Head rail for a cabinet door that turns on round pivots cut on the ends of one stile. x runs from that stile's inner edge towards the free edge; depths are from the door's top.

- The stiles are 262 mm apart, 30 mm wide and 26 mm thick.
- The pivot stile ends 7 mm down. Its 16 mm core must stay whole. The recesses beside it run to x = -18, with a 45-degree shoulder from 30 mm deep at x = 0 to 12 mm, and a 3 mm inner corner.
- The other stile is mitred at 45 degrees, with a slot 8.2 mm wide and 23 mm deep.
- A panel below has an 8 mm tongue, 7 mm long.
- The pivot axis is at x = -17, mid-thickness. A fixed rail lies 2 mm above the door, its front 15 mm ahead of the axis. Opened 70 degrees, the door must rise 9 mm.
- 480 a year.

The two ends need different joints. At the pivot the rail may not enter the stile, so it straddles it: two cheeks, each 4.9 mm thick, lie either side of the core with 0.2 mm of play. Their mitre and 3 mm corner match the routed recess. At the free edge an 8 mm tenon fills the slot behind a full mitre. Ash, 30 mm deep, takes both, and a groove 8.2 mm wide and 7 mm deep runs along the lower edge for the panel.

Lifting the door sets the last cut. Near the pivot the open door still lies under the fixed rail, so the top is cut down 7 mm, level with the stile, as far as x = 6. At 70 degrees the full-height part begins 23 sin 70 - 13 cos 70 = 17 mm ahead of the axis, past the rail's front at 15 mm. Cut only to x = 0, it would still be caught.

The model, in CadQuery:

```python
"""Door end rail B. The head rail is cut down beside the pivot, where the open door lies under the top rail.

It is drawn upside down: z = 0 is the door's top, and z runs down the door. Here x = 0 is midway between the stiles,
so the pivot stile's inner edge, the brief's x = 0, is at x = -131.
"""

import cadquery as cq

WIDTH = 1400
POST = 50  # also the section of the top, side and back rails
SPAN = WIDTH - 2 * POST
SPEAR_R = 3
FIT = 0.2
GAP = 2
SIDE_GAP = 2.4
STILE = 30
ROUND = 12
DOOR_T = 26
DOOR_W = (SPAN - 5 * SIDE_GAP) / 4
LIGHT_W = DOOR_W - 2 * STILE
DOOR_TENON = 8
DOOR_GROOVE = 7
CORE, FORK = 16, STILE - ROUND  # the end rails straddle a pivot stile's core, so that no mortise cuts the pivot's grain
FORK_LINE = [(0, STILE), (FORK, STILE - FORK), (FORK, 0)]
LIFT, HEADROOM_L = 9, 6  # open past 70 degrees, a door lifts out of the sill's socket; its foot then swings forward, and it comes away
DROP = LIFT - GAP


def fork():
    """The mitred cheek of an end rail, from the pivot stile's inner edge along +x."""
    x, z = FORK_LINE[1]
    return (
        cq.Workplane("XZ")
        .polyline([(0, 0), *FORK_LINE[::-1]])
        .close()
        .extrude(DOOR_T / 2, both=True)
        .edges(cq.selectors.NearestToPointSelector((x, 0, z)))
        .fillet(SPEAR_R)
    )


def make_door_end_rail_a():
    """The foot rail: a mitred fork for the pivot stile at -x, and a mitred bridle joint at +x."""
    rail = (
        cq.Workplane("XZ")
        .polyline([(-LIGHT_W / 2, 0), (DOOR_W / 2, 0), (LIGHT_W / 2, STILE), (-LIGHT_W / 2, STILE)])
        .close()
        .extrude(DOOR_T / 2, both=True)
        .union(fork().mirror("YZ").translate((-LIGHT_W / 2, 0, 0)))
    )
    tenon = cq.Workplane("XY", origin=(LIGHT_W / 2, 0, 0)).box(
        STILE, DOOR_TENON, STILE, centered=(False, True, False)
    )
    fork_slot = cq.Workplane("XY", origin=(-LIGHT_W / 2 - FORK, 0, 0)).box(
        FORK, CORE + FIT, STILE, centered=(False, True, False)
    )
    groove_w = DOOR_TENON + FIT
    panel_groove = (
        cq.Workplane("XY", origin=(0, 0, STILE))
        .slot2D(DOOR_W + groove_w, groove_w)
        .extrude(-DOOR_GROOVE)
    )
    return rail.union(tenon).cut(fork_slot).cut(panel_groove)


headroom = cq.Workplane("XY", origin=(HEADROOM_L - LIGHT_W / 2 - STILE, 0, 0)).box(
    STILE, DOOR_T, DROP, centered=(False, True, False)
)

result = make_door_end_rail_a().cut(headroom)
```
